Top of a slide-out drone battery. The rear end of the pack is also the aircraft's tail, so this part has to finish the body's shape. Millimetres: x 0 centre line, +y to the tail, z up.

- Tray rim at z 28.5: 30.8 wide, y -29.5 to 44.4, wall 1.1. The joint is permanent.
- Two stacked pouch cells, 8.4 thick each, end at z 27.9 and may swell by a tenth. Tape holds them to the tray and to each other.
- A soft foam pad, 24 x 56 and 2 thick when free, is stuck on the upper cell.
- The protection board stands across the tray at y -23, 1.0 thick and up to the rim. Its socket, 10 wide, reaches forward to the nose, and the cells begin at y -20.1.
- The pack slides in under a deck at z 31.0 as far back as y 35.6, and must find its way in by hand.
- There the body's top cover ends: about 37 wide, crest near z 44.3, shoulders near x ±14.5 and z 43.7, sides falling at about 36°. Carry these faces on to the tail.
- The hull's edge under the tail is at z 28.3.
- 100,000 a year, cheap, colour-matched to the body.

Matching the body's colour and gluing to the tray both favour ABS, moulded as one piece with a simple parting at the rim.

The front is a shallow box that ends at z 30.8, 0.2 under the deck. With a 1.1 wall its ceiling lies at 29.7, so the cells have 1.8 above them. Two cells growing by a tenth need 1.68. That leaves 0.12 for the foam pad, 6% of its free thickness, and foam hardly goes so flat: the cells would press the lid up against the deck. The pad must be left out, so that the 0.12 stays free; the tape holds the cells without it. The nose is chamfered at its sides and top, so it steers itself into the opening.

Behind the deck the part rises into a hollow hood with 1.2 walls and a roof 1.5 thick at the crest. It starts 0.2 behind the cover's edge, follows the same crest and side facets, and leans in toward the top at the rear. The hood is wider than the pack, up to 37.6, so it covers the opening and closes on the hull's step with 0.2 to spare.

The hood's side walls stand 2.2 outside the tray's. With nothing more between them, a slot of 2.2 x 6.2 on each side would lead over the rim to the cells whenever the pack is out. So an upright wall on each side carries the tray's side on through the hood, from its front wall to its rear wall and from the roof down to z 28.5, where it is glued to the middle of the rim. What is left of the slot is a blind pocket outside the cells' room. A floor across the slot would trap the core; these walls leave it free to go downward. They are 0.5 thick at the rim and, with 0.5° of draft on each face, 0.73 at the roof. That is six tenths of the 1.2 that the side facets measure there, so the roof shouldn't show a sink mark.

Four small tongues reach 1.2 down inside the tray. They set the lid's nose while the glue cures. All four lie within 9.2 of the nose, and none stops the lid from sliding back or its tail from swinging; the cells leave only 0.3 beside them and 0.4 behind them in the tray, too little for tongues at the tail. The gluing fixture therefore holds the tail until the glue has set: it grips the tray and the hood by their sides, and has a flat stop behind the joint, where both end at y 44.4.

The model, in CadQuery:

```python
"""Battery lid."""

import math
import cadquery as cq

WALL = 1.2
CREST_Z = 47.4
TAIL_Y = 35.6
HOOD_Z = 28.5
ROOF = [(-72, 42.9, 16.2, 42.5, 11), (-55, 45.5, 16.6, 45.0, 13), (-32, 47.2, 17.0, 46.5, 17), (-8, CREST_Z, 16.6, 46.6, 22), (18, 46.2, 15.5, 45.5, 32), (47, 43.2, 13.8, 42.6, 38)]
PACK_X = 15.4
PACK_Y = (-29.5, 44.4)
PACK_Z = (9.8, 30.8)
PACK_WALL = 1.1
PACK_NOSE = (1.5, 2.6)
GUARD_Y = -23


def rise(height, degrees):
    return abs(height) * math.tan(math.radians(degrees))


def outline(half, z, inset=0.0):
    """A closed line at height z from its half at +x, through corners (x, y) or (x, y, radius), moved inward by inset."""
    corners = half + [(-c[0], *c[1:]) for c in half[::-1]]
    bends = []
    for before, here, after in zip(corners[-1:] + corners, corners, corners[1:] + corners[:1]):
        point = cq.Vector(here[0], here[1], z)
        a = (point - cq.Vector(before[0], before[1], z)).normalized()
        b = (cq.Vector(after[0], after[1], z) - point).normalized()
        radius = max(here[2] - inset, 0.2) if len(here) > 2 else 0
        corner = point + cq.Vector(-a.y - b.y, a.x + b.x, 0) * (inset / (1 + a.dot(b)))
        reach = radius * math.tan(a.getAngle(b) / 2)
        bends.append((corner - a * reach, a, corner + b * reach))
    edges = []
    for (arrive, heading, leave), (end, _, _) in zip(bends, bends[1:] + bends[:1]):
        if (leave - arrive).Length > 1e-6:
            edges.append(cq.Edge.makeTangentArc(arrive, heading, leave))
        edges.append(cq.Edge.makeLine(leave, end))
    return cq.Wire.assembleEdges(edges)


def skin(*sections):
    """A ruled solid through closed lines."""
    return cq.Workplane(obj=cq.Solid.makeLoft(list(sections), True))


def roof(drop=0.0):
    """All that lies under the crowned roof and its two side facets."""
    sections = []
    for y, crest, x, z, slope in ROOF:
        edge = z - rise(34 - x, slope)
        corners = [cq.Vector(*p) for p in ((-x, y, z), (-34, y, edge), (-34, y, 20), (34, y, 20), (34, y, edge), (x, y, z))]
        crown = cq.Edge.makeThreePointArc(corners[-1], cq.Vector(0, y, crest), corners[0])
        sections.append(cq.Wire.assembleEdges([crown, *(cq.Edge.makeLine(a, b) for a, b in zip(corners, corners[1:]))]))
    return cq.Workplane(obj=cq.Solid.makeLoft(sections)).translate((0, 0, -drop))


def hood(wall=0.0):
    """The battery's end, which is the aircraft's tail."""
    low, high = [(18.8, TAIL_Y + 0.2), (18.8, PACK_Y[1], 2.5)], [(18.2, TAIL_Y + 0.4), (18.2, 40.2, 2.5)]
    body = skin(outline(low, HOOD_Z - 0.01 * bool(wall), wall), outline(high, 47, wall))
    return body.intersect(roof(wall * 1.25))


def pack_body(z0, z1, draft, end=PACK_Y[1], inset=0.0):
    """The lid's box, with the chamfer above its nose."""
    (lift, run), y, high = PACK_NOSE, PACK_Y[0], PACK_Z[1]
    plan = [(PACK_X - lift, y, 1.2), (PACK_X, y + run, 3), (PACK_X, end, 1.5)]
    body = skin(outline(plan, z0, inset), outline(plan, z1, inset + rise(z1 - z0, draft)))
    drop = inset * math.hypot(lift, run) / run
    side = (
        cq.Workplane("YZ")
        .polyline([(y - run, 0), (60, 0), (60, 40), (y + 3 * run, high + 2 * lift - drop), (y - run, high - 2 * lift - drop)])
        .close()
        .extrude(30, both=True)
    )
    return body.intersect(side)


def make_battery_lid():
    lid = hood().union(pack_body(HOOD_Z, PACK_Z[1], 2, TAIL_Y + 3))
    lid = lid.cut(hood(WALL)).cut(pack_body(HOOD_Z - 1, PACK_Z[1] - PACK_WALL, 2, TAIL_Y + 3, PACK_WALL))

    # walls that stand on the tray's rim and shut the cells off from the hood's open sides
    narrowing = 2 * rise(43 - HOOD_Z, 0.5)
    wall = (
        cq.Workplane("XY", origin=(PACK_X - PACK_WALL / 2, TAIL_Y + 4.5, HOOD_Z))
        .rect(0.75 - narrowing, 9 - narrowing)
        .workplane(offset=43 - HOOD_Z)
        .rect(0.75, 9)
        .loft(ruled=True)
        .intersect(hood(WALL / 2))
    )
    lid = lid.union(wall).union(wall.mirror("YZ"))

    # tongues that set it in the tray
    for x, y, width, length, top in (
        (9, PACK_Y[0] + PACK_WALL + 0.65, 5, 1.1, PACK_Z[1] - 1.2),
        (PACK_X - PACK_WALL - 0.65, GUARD_Y + 1.7, 1.1, 2, PACK_Z[1] - 0.5),
    ):
        tongues = (
            cq.Workplane("XY", origin=(0, 0, HOOD_Z - 1.2))
            .pushPoints([(x, y), (-x, y)])
            .rect(width, length)
            .extrude(top - (HOOD_Z - 1.2))
        )
        lid = lid.union(tongues)
    return lid


result = make_battery_lid()
```
